Job: carry a meal of up to 5 kg (50 N) level in the front half of a delivery robot's bin, above other goods.

Datum: the bin's centre in plan, y rearward, heights from the bin's underside. The upper face belongs at 168 mm. The side walls' inner faces are at x ±248.5. In front, two posts end at y −323 and a switch guard at y −326; neither may be touched. A divider hangs above, its back at y −11 and its lower edge at 174.5; the meal must not drop through beneath it.

The bin is bolted down from above by M6 screws with 12 mm washers. Two of these are at (±125, −125), under the shelf, which is by then fixed.

The robot brakes at up to 1.6 m/s². 50 a year.

Sag matters more than strength here. A flat 1.5 mm sheet, simply held at the side walls, would sink about 12 mm under 50 N spread over it. Folding the front and rear edges 18 mm brings that to an estimated 1.5 mm. So: one blank of 5052-H32, laser cut and folded on four sides.

The front edge stands up, as a stop for a tray that slides forward in braking. The other three hang down. The side flanges lie against the walls and give the welds a face.

The shelf runs from y −315, 8 mm behind the posts, to y 20. That is 31 mm past the divider's back, so the meal can't drop through beneath it.

Two 14 mm holes stand over the hidden bolts; screw, washer and driver all pass through. The edges are brushed before folding, since hands reach in here.

The model, in build123d:

```python
"""Shelf. Its top is z = 0. The front edge stands up; the other three hang down."""

from build123d import *

SKIN = 1.5  # thickness of this sheet, and of the bin's side walls
EDGE_BREAK = 0.3
SQUARE = 250  # the bin's four screws stand in a square of this side
SQUARE_POINTS = [(x * SQUARE / 2, y * SQUARE / 2) for x in (-1, 1) for y in (-1, 1)]
BIN_W = 500
SHELF_Y0 = -315
SHELF_Y1 = 20
SHELF_FLANGE = 18


def folded(plane, corners, t):
    """The section of a bent sheet with an inside radius of one thickness. The metal lies left of the line through the corners."""
    face = [Vector(c) for c in corners]
    ways = [(b - a).normalized() for a, b in zip(face, face[1:])]
    normals = [Vector(-w.Y, w.X) for w in (ways[0], *ways, ways[-1])]
    back = [p + (a + b) * t / (1 + a.dot(b)) for p, a, b in zip(face, normals, normals[1:])]
    with BuildSketch(plane) as section:
        Polygon(*face, *reversed(back), align=None)
        for p, q, before, after in zip(face[1:], back[1:], ways, ways[1:]):
            outer, inner = (p, q) if before.cross(after).Z > 0 else (q, p)
            fillet(section.vertices().sort_by_distance(outer)[0], 2 * t)
            fillet(section.vertices().sort_by_distance(inner)[0], t)
    return section.sketch


def folded_strip(plane, corners, t, width, edge):
    """That section, this wide about the plane, with its cut edges broken by edge."""
    with BuildPart() as strip:
        extrude(folded(plane, corners, t), amount=width / 2, both=True)
        if edge:
            tips = [face for face in strip.faces().filter_by(GeomType.PLANE) if abs(face.area - t * width) < 0.01]
            chamfer({e for face in (*strip.faces().filter_by(plane), *tips) for e in face.edges() if abs(e.length - t) > 0.01}, edge)
    return strip.part


edge = EDGE_BREAK

x = BIN_W / 2 - SKIN
with BuildPart() as shelf:
    add(folded_strip(Plane.YZ, [(SHELF_Y1, -SHELF_FLANGE), (SHELF_Y1, 0), (SHELF_Y0 + SKIN, 0), (SHELF_Y0 + SKIN, SHELF_FLANGE)], SKIN, 2 * (x - 2 * SKIN), edge))
    extrude(folded(Plane.XZ.offset(-SHELF_Y1 + 2 * SKIN), [(x, -SHELF_FLANGE), (x, 0), (-x, 0), (-x, -SHELF_FLANGE)], SKIN), amount=SHELF_Y1 - SHELF_Y0 - 4 * SKIN)
    with Locations(*SQUARE_POINTS[::2]):  # a driver reaches the bin's front screws through these
        Hole(7)

result = shelf.part
```
